A power-off brake of 32 N m works only if its air gap is 0.3, +0.1 and −0. Its armature (110 outside, 60.1 bore) is screwed to a shaft's flange by four M4 on an 80 circle, and this part goes between them to set the gap. The flange is 100 across and runs into a 60 shaft with a 1 mm root radius. The finished parts leave anything from 0.1 to 1 to fill, 0.5 as a rule, measured on each of the 30 machines a year.

The thickness is chosen at assembly, so the outline must suit any sheet from 0.1 to 1. I cut it by laser from 304 shim stock, which comes in graded thicknesses and needs no coating that would alter them. Such a thin ring is too limp to tumble, so its burrs are brushed off; a burr would widen the measured stack.

The ring is 99 outside, just inside the flange. Its bore is 62.2, because the root radius reaches a diameter of 62 and the shim would otherwise ride up on it.

Lying flat, the ring can shift 0.1 before it meets that radius. The four screw holes are 7, which leaves 1.5 round each M4. It works in plain compression, and the brake's torque passes by friction in the clamped joint.

The part in CadQuery (millimetres):

```python
"""Brake shim."""

import math
import cadquery as cq


def polar(r, angle):
    return (r * math.cos(math.radians(angle)), r * math.sin(math.radians(angle)))


def circle(pcd, count, start=0):
    return [polar(pcd / 2, start + 360 * k / count) for k in range(count)]


ARMATURE_SCREWS = circle(80, 4, 67.5)
SHIM_T, SHIM_D, SHIM_BORE, SHIM_HOLE = 0.5, 99, 62.2, 7

shim = (
    cq.Workplane("XY")
    .circle(SHIM_D / 2)
    .circle(SHIM_BORE / 2)
    .extrude(SHIM_T)
    .cut(
        cq.Workplane("XY")
        .pushPoints(ARMATURE_SCREWS)
        .circle(SHIM_HOLE / 2)
        .extrude(SHIM_T)
    )
)

result = shim
```
